At the far end of each gluing table's belt slide, a toothed pulley turns on an upright shaft. Please design that shaft. Measure from the pulley's middle.

The pulley is 30 mm long with a 10 mm bore, and has an M4 set screw at mid-length. A ball bearing sits above and below it, bore 10 mm; the inner rings lie between 18 and 24 mm from the middle and are 13.8 mm across outside. Covers leave 28.8 mm clear each way. The shaft has to go in from one end, through both bearings and the pulley, and then stay put.

Take 130 N in each run of the belt, so 260 N on the pulley, at 316 rpm. Yearly need: 120.

Because it enters from one end, the shaft has a fixed shoulder at one end only: a collar 13 mm across and 3 mm thick, which bears on the inner ring and stays inside its 13.8 mm edge. At the other end a groove for a standard 10 mm circlip starts 24.2 mm from the middle, 0.2 mm beyond the inner ring. With the 1 mm clip against the far wall of its 1.1 mm groove, the shaft has 0.3 mm of play. The ends lie 27 and 28 mm out, inside the covers.

It is turned from C45, and the 9.98 mm diameter is ground in one pass, so both bearings and the pulley share one axis. The small clearance lets them slide on and leaves a film for retaining compound. A flat 10 mm long and 0.5 mm deep gives the set screw a seat and keeps its burr below the diameter.

With 260 N midway between bearings 42 mm apart, bending is 2.7 N m, or about 30 MPa. C45 carries that easily.

The model, in build123d:

```python
"""Idler shaft."""

from build123d import *

CUT = Mode.SUBTRACT


def block(x, y, z, mode=Mode.ADD):
    """A block between limits in x, y and z."""
    with Locations((min(x), min(y), min(z))):
        Box(abs(x[1] - x[0]), abs(y[1] - y[0]), abs(z[1] - z[0]), align=Align.MIN, mode=mode)


def both(size):
    return (-size / 2, size / 2)


def outline_of(points):
    """A face within points (u, v); (u, v, radius) is a rounded corner."""
    with BuildSketch() as outline:
        Polygon(*[p[:2] for p in points], align=None)
        for u, v, radius in [p for p in points if len(p) == 3]:
            fillet(outline.vertices().sort_by_distance((u, v, 0))[0], radius)
    return outline.sketch


def turned(profile, mode=Mode.ADD):
    """A profile of (diameter, z), revolved about Z."""
    revolve(Plane.XZ * outline_of([(d / 2, z) for d, z in profile]), Axis.Z, mode=mode)


SHAFT_D = 10
SHAFT_BEARING_RIM = 1.5
SHAFT_BEARING_SEAT = 22.5
CLIP_GROOVE = (9.6, 1.1)
SHAFT_SHOULDER, SHAFT_COLLAR, SHAFT_END, SHAFT_TIP, SHAFT_FLAT, SHAFT_FLAT_L, END_PLAY = SHAFT_BEARING_SEAT + SHAFT_BEARING_RIM, (13, 3), 28, (8, 63), 0.5, 10, 0.2


def solid(outside):
    """A turned outline, closed to the axis."""
    return [(0, outside[0][1]), *outside, (0, outside[-1][1])]


def shaft_outside(driven):
    d, groove, (collar_d, collar_t), (tip_d, tip_z) = SHAFT_D - 0.02, -SHAFT_SHOULDER - END_PLAY, SHAFT_COLLAR, SHAFT_TIP
    root, width = CLIP_GROOVE
    tip = [(tip_d, SHAFT_SHOULDER + collar_t), (tip_d, tip_z - 0.5), (tip_d - 1, tip_z)] if driven else []
    return [(d - 1, -SHAFT_END), (d, 0.5 - SHAFT_END), (d, groove - width), (root, groove - width), (root, groove), (d, groove), (d, SHAFT_SHOULDER),
            (collar_d, SHAFT_SHOULDER), (collar_d, SHAFT_SHOULDER + collar_t), *tip]


driven = False

with BuildPart() as shaft:
    turned(solid(shaft_outside(driven)))
    block((SHAFT_D / 2 - SHAFT_FLAT, SHAFT_D), both(SHAFT_D), both(SHAFT_FLAT_L), CUT)

result = shaft.part
```
